Job: support saw chain while a punch drives a rivet down out of it with up to 5 kN.

The chain lies on its side. Its lower tie strap drops into a slot and the drive links rest on the slot's edges. Slot widths are fixed by the chains: 5.92, 6.48 and 7.54 mm for 1/4, .325 and 3/8 inch; 8.28, 8.76 and 9.88 mm for .404, 7/16 and 1/2 inch. Allow at least 6 mm of depth for strap and rivet.

It stands loose on a flat steel base, over a 12 mm hole centred under the punch. The punch's lowest point is 20.5 mm above the base and must never touch this part. The user picks the slot by hand. When not in use it lies between two bench bolts with 74 mm free between their heads. Annual quantity 3,000; the shop is damp.

Six slots side by side on one face would make a long bar, so three go on top and three underneath, and the user turns the block over. It is 62 mm long, which fits between the bolts, and 15 mm wide, which bridges the 12 mm hole. At 20 mm high its face stays 0.5 mm below the punch's lowest point.

The slots are 7.5 mm deep. Back to back they would leave only 5 mm of steel between them. I stagger them by 9 mm, so that each has 12.5 mm of solid steel beneath it and none overlaps a slot on the other face. Their inner corners have 0.5 mm radii, against cracks in hardening.

The slot edges take the drive links' pressure stroke after stroke. The block is 42CrMo4, sawn from bar, milled and hardened to about 50 HRC, hard but still tough. Blackening gives some protection from damp.

CAD program (OpenSCAD, mm):

```openscad
// Anvil.

$fn = 96;

BREAK = 0.5;
ANVIL_L = 62;
ANVIL_W = 15;
ANVIL_H = 20;
SLOT_DEPTH = 7.5;  // the punch stops 0.5 over its face
SLOT_PITCH = 18;
// for 1/4, .325, 3/8 and .404, 7/16, 1/2 inch saw chain
SLOTS_TOP = [5.92, 6.48, 7.54];
SLOTS_UNDER = [8.28, 8.76, 9.88];
SLOT_X = [for (i = [-1:1]) (i - 1 / 4) * SLOT_PITCH];

module slot(x, z, width) {
    translate([x, 0, z])
        rotate([90, 0, 0])
            linear_extrude(2 * ANVIL_W, center = true)
                offset(r = BREAK)
                    offset(delta = -BREAK)
                        square([width, 2 * SLOT_DEPTH], center = true);
}

module anvil() {
    difference() {
        translate([-ANVIL_L / 2, -ANVIL_W / 2, 0])
            cube([ANVIL_L, ANVIL_W, ANVIL_H]);

        // staggered, so that solid steel lies under each slot
        for (i = [0:len(SLOT_X) - 1]) {
            slot(SLOT_X[i], ANVIL_H, SLOTS_TOP[i]);
            slot(-SLOT_X[i], 0, SLOTS_UNDER[i]);
        }
    }
}

anvil();
```
